A Tr8 x 2 lead screw, thread root 5.5 mm, must rest on a 636 ball bearing (6 x 22 x 7, inner ring 10.6 across). Its lower end is turned to 5 h6, 9 mm long. Your piece joins the two.

The screw pushes down with 150 N, and with 270 N at stall. Driven against its lower end stop, it pulls up with the same 270 N. Neither direction may loosen the joint or shift the bearing on its seat.

At assembly the screw, with your piece already on its foot, is lowered through a 10.4 mm bore. Below the bearing is a 12 mm bore, open at the bottom, through which a tool can reach. From the bearing's top face to the start of the thread there may be up to 12 mm. Humid laboratory air; 600 a year.

The thread root is thinner than the bearing's bore, so the screw cannot have a shoulder of its own. I turn a collar from stainless 303, which machines freely and resists rust.

Its hub is 9 mm across: wider than the 6 mm journal, so its ring bears on the bearing, and narrow enough for the 10.4 mm bore. An M4 screw tightened to 1 N m clamps with 1,000 / (0.2 x 4) = 1,250 N. On 35 mm² of ring, that plus 270 N is about 43 MPa.

The screw's end is pressed 8 mm into a socket reamed 4.97 H7. Against 5 h6 that gives 0.010 to 0.030 mm of interference, tight at every tolerance.

For the upward pull the journal is tapped M4 from below, so a screw and spacer can clamp the inner ring. The journal is 6.5 mm long in a 7 mm bearing, so the spacer meets the ring first. With 1,250 N of preload plus 270 N, its 15.7 mm² section carries 97 MPa.

CAD program (CadQuery, mm):

```python
"""Thrust collar. The screw's root of 5.5 is too thin for a shoulder: its end of 5 is pressed home in this hub, whose whole ring bears on the thrust bearing.
An M4 screw from below draws the bearing's inner ring against it.
z runs up from the bench; the bearing's top face, where the hub sits, is at z = 41."""

import cadquery as cq

PITCH = {2.5: 0.45, 3: 0.5, 4: 0.7, 5: 0.8}  # ISO metric coarse threads
LEAD_IN = 0.4
JOURNAL = 5
BEARING_636 = (6, 22, 7, 10.6)
CELL_T = 7
CELL_Z = 27
THRUST_Z = CELL_Z + CELL_T
SHOULDER_Z = THRUST_Z + BEARING_636[2]
THRUST_HUB_D, THRUST_HUB_L, THRUST_GRIP, THRUST_THREAD = 9, 10, 8, 5.6  # the collar on each screw's foot
THRUST_SOCKET = JOURNAL - 0.03  # reamed H7, it is tight on every h6 screw end
THRUST_RELIEF = 0.5  # its journal ends inside the bearing, so that the spacer clamps the inner ring


def tapped(body, face, d, depth):
    """A blind thread with its core hole running on."""
    return (
        body.faces(face).workplane().hole(d, depth)
        .faces(face).workplane().hole(d - PITCH[d], depth + 2 * PITCH[d])
    )


hub, seat_r, tip = THRUST_HUB_D / 2, BEARING_636[0] / 2, THRUST_Z + THRUST_RELIEF
collar = (
    cq.Workplane("XY", origin=(0, 0, tip))
    .circle(seat_r).extrude(SHOULDER_Z - tip)
    .faces(">Z").workplane().circle(hub).extrude(THRUST_HUB_L)
    .faces("<Z").chamfer(LEAD_IN)
    .faces(">Z").workplane().hole(THRUST_SOCKET, THRUST_GRIP)
    .faces(">Z").chamfer(LEAD_IN)  # the hub's rim and the socket's lead-in
)
collar = tapped(collar, "<Z", 4, THRUST_THREAD)

result = collar
```
